In a toy robot's powered hinge, a servo drives one end of the axis. This part is the bearing at the other end, and the electric leads cross the hinge through it. Distances are along the axis from the hinge's mid-plane, in mm.

- It runs in a bore of 13.6 in the fixed drum's ABS wall, from 8.45 to 10.0.
- It turns with the swinging cheek. The cheek's pocket starts at 10.2, is 17.8 wide with a round end about the axis, and runs straight to 10.58 on one side. Stops stand in it at 11.6; the pocket is free to 18.5 inside them and on the straight side.
- Motion: 180° at 240°/s, with 0.4 N across the axis. At rest it takes 27 N across the axis, when a child holds the fixed side and twists the sensor head on.
- Leads: four cores of 0.6, with a four-way plug of 1.2 pitch already on. They come along the axis and leave toward the straight side, stacked 2.7 high. Their twist must not reach the plug.
- 10,000 a year.

Acetal runs dry against ABS, so the part is moulded in it. A journal of 13.4 mm turns in the drum's bore with 0.2 mm of play. Even 27 N on about 1.1 mm of its length is only 27 / (13.4 x 1.1) = 1.8 MPa; the diameter is there for the hole. At 11.4 mm it lets the plug through and leaves the leads room to twist, with 1 mm of wall.

A flange from 10.15 to 11.6 mm lies between the drum and the cheek's stops, which keeps the bush in place. It has the pocket's outline with 0.1 mm of room at the round end, so its straight side makes it turn with the cheek, and it closes the pocket toward the drum.

Two prongs, 2 mm thick, stand on the flange and reach to 17.6 mm. The gap between them is 0.5 mm at the flange and opens to 0.6 mm near the tips, through the draft. The 0.6 mm cores are pressed in one above the other and gripped, so that the twist stays on the axis side and the plug beyond the fork lies still. The outermost core is held only lightly, so the grip is to be tested.

The model, in build123d:

```python
"""Idle bush. Its fork grips the ribbon, so that the twist never reaches the yoke's plug."""

from build123d import *

MODULE = 40
DRAFT = 0.5
LEAD_IN = 0.3
NECK = 10
CHEEK = 10.2
FLOOR = 10.5
JOURNAL_D, JOURNAL_FROM, HUB_TO, CHEEK_ROOM = 13.4, 8.55, 11.6, 8.9
FLANGE_R = CHEEK_ROOM - 0.1
CLAMP_GAP = 0.5
FORK_AT = 7.4
FORK_TO = 17.6


def drafted(sketch, root, tip, mode=Mode.ADD, draft=DRAFT):
    """Extrudes a sketch from the height root to the height tip, narrowing toward the tip by the draft."""
    solids = [Solid.extrude(Pos(0, 0, root) * face, (0, 0, tip - root)) for face in sketch.faces()]
    if draft:
        neutral = Plane((0, 0, root), z_dir=(0, 0, tip - root))
        solids = [s.draft([f for f in s.faces() if abs(f.normal_at().Z) < 0.5], neutral, draft) for s in solids]
    add(solids, mode=mode)


def straight(sketch, root, tip, mode=Mode.ADD):
    drafted(sketch, root, tip, mode, draft=0)


def discs(places, r):
    with BuildSketch() as sketch:
        with Locations(*places):
            Circle(r)
    return sketch.sketch


def patch(x0, x1, y0, y1, r=0):
    with BuildSketch() as sketch:
        with Locations(((x0 + x1) / 2, (y0 + y1) / 2)):
            Rectangle(abs(x1 - x0), abs(y1 - y0))
        if r:
            fillet(sketch.vertices(), r)
    return sketch.sketch


def turned(points, mode=Mode.ADD):
    """Revolves an outline of (radius, height) points about Z."""
    with BuildSketch(Plane.XZ) as section:
        Polygon(*points, align=None)
    revolve(section.sketch, Axis.Z, mode=mode)


def knuckle(r, to):
    with BuildSketch() as sketch:
        Circle(r)
        add(patch(0, to, -r, r))
    return sketch.sketch


def journal():
    """Runs in the drum's wall; its flange closes a cheek and is keyed by the cheek's shape."""
    r = JOURNAL_D / 2
    turned([(0, JOURNAL_FROM), (r - LEAD_IN, JOURNAL_FROM), (r, JOURNAL_FROM + LEAD_IN), (r, CHEEK), (0, CHEEK)])
    flange = knuckle(FLANGE_R, FLOOR - 0.1)
    straight(flange, NECK + 0.15, HUB_TO - LEAD_IN)
    drafted(flange, HUB_TO - LEAD_IN, HUB_TO, draft=40)


with BuildPart() as part:
    journal()
    Cylinder(JOURNAL_D / 2 - 1, MODULE, mode=Mode.SUBTRACT)
    prongs = [(FORK_AT, side * (1 + CLAMP_GAP / 2)) for side in (1, -1)]
    drafted(discs(prongs, 1), HUB_TO, FORK_TO - LEAD_IN)
    drafted(discs(prongs, 0.95), FORK_TO - LEAD_IN, FORK_TO, draft=45)

result = part.part
```
